Design the carrier for the face of a small ball-shaped camera robot. All positions are from the ball's centre, front at -y. The optical axis rises 10° forward.

Square to that axis, a lamp board's front face lies 34 mm out, with the camera board behind it. Both share 2 mm screws at (±8.3, -1). The camera's 10 x 13 mm housing, centred 1.5 mm up, passes forward to 43.1. Night lamps sit at (±15, -7) and a heart lamp at (13.6, 8.2), and none may light the lens.

A 9 x 4.4 mm distance sensor is stuck on with its back at y -42.3, z -1.4, looking 4° up. The shell below offers posts at (±23, -24) with tops at z -8, and 1.8 mm pegs at (±23, -28.6).

The front cover, of inner radius 45.5, has two loops to be held at (±12.7, -39.3, -15.1). They must let go to a hand pull along a line leaning 11° forward. The heart's light guide is glued inside the cover and reaches in to radius 44.4. A foam ring round the lens fills the gap between the camera's housing and the cover's lens ring.

Light must not leak from the lamps to the lens, so this is a black ABS moulding, drawn along the optical axis, with side cores for the four holes in the feet. A 1.5 mm plate stands 36 mm out, which leaves 2 mm for the parts on the lamp board. Short collars surround the night lamps, and a tube with a bore of about 10.6 mm carries the heart's light forward, to 0.35 mm from its guide. The collars end about 3.7 mm short of the cover, so the foam ring is needed to keep light that the cover throws back out of the lens. The camera housing passes through a 10.3 x 13.3 mm opening, and two 4.5 mm bosses take the screws.

The sensor's stand is a hollow box with a 1.2 mm wall, cut off at the 4° angle.

Two level feet, 1.6 mm thick, sit on the posts, with gussets up to the plate. One peg gets a close hole and the other a slot, so the pegs locate the bracket without fighting each other.

Each loop is held by a sprung finger, 1.25 mm thick and 2.8 mm wide. Its holding face is a 45° ramp, so a pull on the cover bends it back.

The model, in CadQuery:

```python
"""Front bracket. Built along the optical axis: baffles, the heart's light box, the distance sensor's stand, two feet and the visor's two front barbs.

The origin is the ball's centre; +z runs forward along the optical axis, and +y is up, square to it.
The visor is the front cover, and the bowl is the shell below."""

import math
import cadquery as cq

BALL_R = 47.5
WALL = 2.0
DRAFT = 1.0
SEAM_STEP = 15  # the seams' heights are given at every so many degrees from the front to the back
LOWER_SEAM = (-13.8, -12.1, -8.2, -3.9, 0, 2.3, 3.4, 3.9, 4.3, 4.8, 5.4, 5.8, 6)
PILOT_D = 1.5
CLEAR_D = 2.3
BOSS_D = 4.5
RIB = 1.1
LEAD_IN = 0.35
PCB_T = 1.0
FOOT_POSTS, FOOT_Z, FOOT_T = [(-23, -24), (23, -24)], -8, 1.6
FOOT_PEGS, FOOT_PEG_D = [(x, y - 4.6) for x, y in FOOT_POSTS], 1.8  # they locate the front bracket
RAKE = 11
FRONT_TAB = (17, 6.1)  # front loop tab on each side: bearing and length
TAB_R = 42.8
TAB_W = 7.2
TAB_BAR = 1.6
LATCH_PLAY = 0.15  # so that each catch drops in at the limits of the mouldings
BARB = 0.55
BARB_W = 2.8
FINGER_T = 1.25  # the springs of the two front barbs
LENS_TILT = 10
RING_BACK = 45.3
HEART_FLANGE = 1.1
PLATE_Z, PLATE_T, FACE_Z = 36, 1.5, 33
PLATE = ((0, -13.2), (18.4, -13.2), (19.6, -12), (19.6, 2))  # lower outline, each side
CHEEK_X, CHEEK_T = 18, 1.5
CAMERA_SCREWS, CAMERA_BOSS = [(-8.3, -1), (8.3, -1)], 40.5
HOLDER_W = 10
HOLDER_H = 13
HOLDER_Y = 1.5
NIGHT_LEDS, HEART_LED = [(-15, -7), (15, -7)], (13.6, 8.2)
SENSOR_Z, SENSOR_TOP, SENSOR_TILT = -1.3, 43.85, 4  # the distance sensor is sealed to the visor, and looks up a little so that it doesn't range the floor
SENSOR_CHIP = (4.4, 2.4, 1)
SENSOR_BOARD = (9, 4.4, 0.6)
SENSOR_SEAT = SENSOR_TOP - SENSOR_CHIP[2] - SENSOR_BOARD[2]
PEDESTAL_W = 12.7
PEDESTAL_TOP = -6
PEDESTAL_FOOT = -11.7
SHUT_OFF = 3  # draft where cavity and core meet
CHEEK_H, HEEL_Y = 11, FOOT_POSTS[0][1] + BOSS_D / 2 + 0.8


def sin(degrees):
    return math.sin(math.radians(degrees))


def cos(degrees):
    return math.cos(math.radians(degrees))


def tan(degrees):
    return math.tan(math.radians(degrees))


def shift(x, y, z):
    return cq.Location(cq.Vector(x, y, z))


def turn(axis, degrees):
    return cq.Location(cq.Vector(0, 0, 0), cq.Vector(*axis), degrees)


RAKED = turn((1, 0, 0), RAKE)
OPTIC = turn((1, 0, 0), 90 - LENS_TILT)
SENSOR = shift(0, -SENSOR_TOP, SENSOR_Z) * turn((1, 0, 0), 90 - SENSOR_TILT) * shift(0, 0, -SENSOR_TOP)
level, front = OPTIC.inverse, PLATE_Z + PLATE_T


def polar(r, bearing, z=0.0):
    """The point at radius r, so many degrees round from the front toward +x."""
    return cq.Vector(r * sin(bearing), -r * cos(bearing), z)


def facing(bearing):
    """Turns +x to point outward at that bearing."""
    return turn((0, 0, 1), bearing - 90)


def placed(location, point):
    return cq.Vector(*(location * cq.Location(cq.Vector(point))).toTuple()[0])


def workplane(location):
    return cq.Workplane(cq.Plane(location))


def seam_z(seam, bearing):
    k, rest = divmod(abs(bearing), SEAM_STEP)
    return seam[k] + (seam[k + 1] - seam[k]) * rest / SEAM_STEP if rest else seam[k]


def pins(places, d, root, tip, draft=DRAFT):
    """Round bosses, or the holes that core pins leave: d across at height tip, and wider by the draft at height root."""
    wide = d / 2 + abs(tip - root) * tan(draft)
    pin = cq.Solid.makeCone(wide, d / 2, abs(tip - root), cq.Vector(0, 0, 0), cq.Vector(0, 0, tip - root))
    return cq.Workplane("XY").newObject([pin.moved(shift(x, y, root)) for x, y in places])


def tab_end(bearing, length):
    """Height of a loop tab's end, along the visor's draw."""
    z = seam_z(LOWER_SEAM, bearing)
    return placed(RAKED.inverse, polar(math.sqrt(BALL_R**2 - z * z), bearing, z)).z - length


def catch(bearing, length):
    """The tip of the barb that a loop tab snaps over."""
    return placed(RAKED, polar(TAB_R + BARB, bearing, tab_end(bearing, length) + TAB_BAR + LATCH_PLAY))


def foot_holes(reach):
    """The holes in the bracket's feet, drawn square to the optical axis: two for screws, and a hole and a slot for the bowl's pegs."""

    def start(x, y):
        middle = placed(level, (x, y, FOOT_Z + FOOT_T / 2))
        return workplane(shift(middle.x, middle.y - FOOT_T, middle.z) * turn((1, 0, 0), -90))

    holes = [start(*post).circle(CLEAR_D / 2 + 0.1).extrude(reach) for post in FOOT_POSTS]
    for peg, play in zip(FOOT_PEGS, (0.15, 0.6)):
        slot = start(*peg).rect(FOOT_PEG_D + play, FOOT_PEG_D + 0.15 + FOOT_T * sin(LENS_TILT)).extrude(reach)
        holes.append(slot.edges("|Y").fillet(FOOT_PEG_D / 2))
    return cq.Workplane("XY").newObject([hole.val() for hole in holes])


TOE_Y = placed(OPTIC, (0, PLATE[2][1], PLATE_Z + PLATE_T)).y + 1


def cheek():
    """The gusset between the bracket's plate and a foot; it leans out for draft."""
    length = HEEL_Y - TOE_Y - 0.1
    return (
        workplane(level * shift(CHEEK_X, TOE_Y, FOOT_Z) * turn((0, 0, 1), -2 * DRAFT) * cq.Plane.named("YZ").location)
        .polyline([(0, 0), (length, 0), (length, FOOT_T + 0.5), (1.5, CHEEK_H)])
        .close()
        .extrude(CHEEK_T)
    )


def finger():
    """The spring of a front barb. It holds by a ramp of 45 degrees, so that the visor can be pulled off."""
    bearing = FRONT_TAB[0]
    tip = level * cq.Location(catch(*FRONT_TAB)) * RAKED
    along = (placed(tip * facing(bearing), (0, 1, 0)) - placed(tip, (0, 0, 0))) * (1 / cos(bearing))
    shank = ((-BARB - 0.15, 2.3), (-1.9, 8), (-2.5, 9.2))
    outline = ((-BARB - 0.15, -LATCH_PLAY - 0.1), (0, BARB - 0.1), (0, BARB + 0.2), *shank, *((out - FINGER_T, up - 0.3) for out, up in shank[::-1]), (-BARB - 1.1, 0.1))
    start = cq.Location(along * (-BARB_W / 2)) * tip * facing(0)
    profile = cq.Wire.makePolygon([placed(start, (out / cos(bearing), 0, up)) for out, up in outline], close=True)
    return cq.Workplane(obj=cq.Solid.extrudeLinear(profile, [], along * BARB_W))


def pedestal(depth=0.0):
    """The distance sensor's stand on the bracket, or the room so far inside it, which is open below and behind."""
    foot = PLATE[0][1] - 1 if depth else PEDESTAL_FOOT
    return (
        cq.Workplane("XY", origin=(0, (PEDESTAL_TOP - depth + foot) / 2, PLATE_Z))
        .rect(PEDESTAL_W - 2 * depth, PEDESTAL_TOP - depth - foot)
        .extrude(RING_BACK - PLATE_Z, taper=SHUT_OFF)
        .cut(workplane(level * SENSOR * shift(0, 0, SENSOR_SEAT - depth)).box(30, 30, 10, centered=(True, True, False)))
    )


post_x, post_y = FOOT_POSTS[1]
brow = ((PLATE[-1][0], 7.5), (HOLDER_W / 2 + 1.6, 7.5), (HOLDER_W / 2 + 1.6, HOLDER_Y + HOLDER_H / 2 + 1.7))
face = (
    cq.Workplane("XY", origin=(0, 0, PLATE_Z))
    .polyline([*PLATE, *brow, *((-x, y) for x, y in (*PLATE, *brow)[:0:-1])])
    .close()
    .extrude(PLATE_T)
    .union(pins([HEART_LED], 12.9, PLATE_Z, 44))
    .cut(pins([HEART_LED], 10.6, 44, PLATE_Z))
    .union(pins(NIGHT_LEDS, 6.2, front, front + 1.2))
    .cut(pins(NIGHT_LEDS, 4.2, front + 1.2, PLATE_Z))
    .union(pedestal())
    .cut(pedestal(RIB + 0.1))
    .union(pins(CAMERA_SCREWS, BOSS_D, front, CAMERA_BOSS))
    .union(pins(CAMERA_SCREWS, BOSS_D, PLATE_Z, FACE_Z + PCB_T))
    # cored holes for the thread-forming screws, with a lead-in
    .cut(pins(CAMERA_SCREWS, PILOT_D, FACE_Z + PCB_T, CAMERA_BOSS, 0.6))
    .cut(pins(CAMERA_SCREWS, PILOT_D, FACE_Z + PCB_T, FACE_Z + PCB_T + LEAD_IN, 45))
    .cut(cq.Workplane("XY", origin=(0, HOLDER_Y, 0)).box(HOLDER_W + 0.3, HOLDER_H + 0.3, 2 * BALL_R))
    .intersect(cq.Workplane("XY").sphere(BALL_R - WALL - HEART_FLANGE - 0.35))
)
for bearing in (-FRONT_TAB[0], FRONT_TAB[0]):
    room = workplane(level * RAKED * facing(bearing) * shift(TAB_R - 0.35, 0, 6 - 16))
    face = face.cut(room.box(5, TAB_W + 1.5, 16, centered=(False, True, False)))  # lets the visor's tabs pass

side = (
    workplane(level * shift(0, 0, FOOT_Z))
    .polyline([(CHEEK_X, TOE_Y), (CHEEK_X + 2.5, TOE_Y), (post_x + 3, post_y - 6.5), (post_x + 3.5, HEEL_Y), (CHEEK_X + (HEEL_Y - TOE_Y) * tan(2 * DRAFT), HEEL_Y)])
    .close()
    .extrude(FOOT_T)
    .union(cheek())
    .union(finger())
)
bracket = face.union(side).union(side.mirror("YZ")).cut(foot_holes(2 * FOOT_T))

result = bracket
```
